An electrician opens this cover to reach the breakers and terminals of a welding cart, often in a customer's shop where dropped screws are lost. It closes a 560 x 150 mm opening in a flat upright panel. From the opening's centre, threaded M5 points lie at the corners of a 590 x 110 mm rectangle, and their button-head screws are 9.5 mm across. Live mains parts are behind, so a tool must be needed and the cover must have its own M5 earth connection, whose lug and nut have to pass into the opening. There is dust and spatter but no load beyond knocks. 400 covers are wanted each year.

Screws that stay in the panel can't be lost, so the cover hangs on keyholes. The screws are slackened with a key, the cover is lifted 10 mm, and the heads pass through 11 mm holes. Its weight keeps it at the top of the 5.5 mm slots when shut.

It is flat 1.5 mm DC01, laser cut in one pass and coated. At 620 x 180 mm it laps the opening by 30 mm at each end and 15 mm above and below. The keyholes lie 15 mm outside the opening's ends, so solid panel is behind them and they don't open into the live bay.

The earth hole, 5.5 mm, is 260 mm to one side and 60 mm below centre. That is inside the opening's corner, where lug and nut have room. Paint under the lug would insulate it, so a 12 mm circle round the hole must be masked before coating, on the face that will lie inside. The cart's left side takes the same cover turned over, so 200 a year are masked on one face and 200 on the other. Corners are rounded to 10 mm.

CAD program (CadQuery, mm):

```python
"""Service cover."""

import cadquery as cq

PANEL_T = 1.5
HATCH_AT = (80, 680)
COVER = (620, 180)
COVER_SCREWS = (590, 110)
KEYHOLE = (11, 10)
COVER_EARTH_AT = (-180, 620)
CLEAR = {3: 3.4, 4: 4.5, 5: 5.5, 6: 6.6, 8: 9, 10: 11}


def corners(pitch, at=(0, 0)):
    return [(at[0] + sx * pitch[0] / 2, at[1] + sy * pitch[1] / 2) for sy in (-1, 1) for sx in (-1, 1)]


def hung_cover(size, screws, earth=None):
    """A flat cover that lifts off its slackened screws."""
    cover = (
        cq.Workplane("XY")
        .box(*size, PANEL_T, centered=(True, True, False))
        .edges("|Z")
        .fillet(10)
    )
    slots = (
        cq.Workplane("XY")
        .pushPoints([(x, y - KEYHOLE[1] / 2) for x, y in screws])
        .slot2D(KEYHOLE[1] + CLEAR[5], CLEAR[5], 90)
        .extrude(PANEL_T)
    )
    heads = (
        cq.Workplane("XY")
        .pushPoints([(x, y - KEYHOLE[1]) for x, y in screws])
        .circle(KEYHOLE[0] / 2)
        .extrude(PANEL_T)
    )
    cover = cover.cut(slots).cut(heads)
    if earth:
        cover = cover.cut(cq.Workplane("XY").center(*earth).circle(CLEAR[5] / 2).extrude(PANEL_T))
    return cover


def make_service_cover():
    """One for each side of the cart: over the breakers and terminals on its right and, turned over, the controller's sockets on its left."""
    return hung_cover(COVER, corners(COVER_SCREWS), (COVER_EARTH_AT[0] - HATCH_AT[0], COVER_EARTH_AT[1] - HATCH_AT[1]))


result = make_service_cover()
```
